Two arms carry the main broom of a sweeper. A cross bar ties them together so that they rise as one, and it has to unscrew from both. Design the piece that ends the bar on each side.

Bar: 38.1 mm square steel tube, with no other opening. Arm: 7.94 mm plate lying against the piece, with two 9 mm holes, 36 mm above and below the bar's axis. M8 × 16 screws come from the arm's outside; there is no access for a nut behind.

Should one arm jam, the bar must pass 85 N m of twist to it through this joint. The arm's plate reaches 52 mm below the bar's axis, and nothing should hang lower. Bar and pieces are coated as one, in an oven. Splashed from the road. 200 a year.

The screws need a thread and the tube has none, so I weld a thick plate over its end. It is laser cut from 9.53 mm S235. Through the 7.94 mm arm an M8 × 16 reaches 8 mm into it, one full diameter, and doesn't break out behind.

The twist becomes a pair of forces, 85 N m / 72 mm = 1,180 N on each screw, or some 36 MPa in an M8's core. That is light work.

The plate measures 50 by 98 mm. This leaves 13 mm from each thread's axis to the edge, 13 mm from the tube's side to the thread for the weld, and 6 mm on each side of the tube across the plate's width. Its lower edge lies 49 mm below the axis, inside the arm's outline.

A 10 mm hole in the middle lets air out of the closed tube during welding and in the oven. The arm covers it afterwards.

The part in FreeCAD (millimetres):

```python
"""Bar end."""

import FreeCAD as App
import Part
from FreeCAD import Vector

THICK = 9.53
SIDES = (-1, 1)  # below and above the bar's axis, along y
BAR_SCREW_Z = 36


def oblong(x0, y0, x1, y1, r=3):
    """A plate from z = 0 up to THICK, with its upright edges rounded."""
    plate = Part.makeBox(x1 - x0, y1 - y0, THICK, Vector(x0, y0, 0))
    upright = [e for e in plate.Edges if e.BoundBox.ZLength > THICK / 2]
    return plate.makeFillet(r, upright)


drilled = [(8, [(0, s * BAR_SCREW_Z) for s in SIDES]), (10, [(0, 0)])]

part = oblong(-25, -BAR_SCREW_Z - 13, 25, BAR_SCREW_Z + 13, 6)
for d, places in drilled:
    for x, y in places:
        part = part.cut(Part.makeCylinder(d / 2, THICK + 2, Vector(x, y, -1)))

result = part
Part.show(result)
```
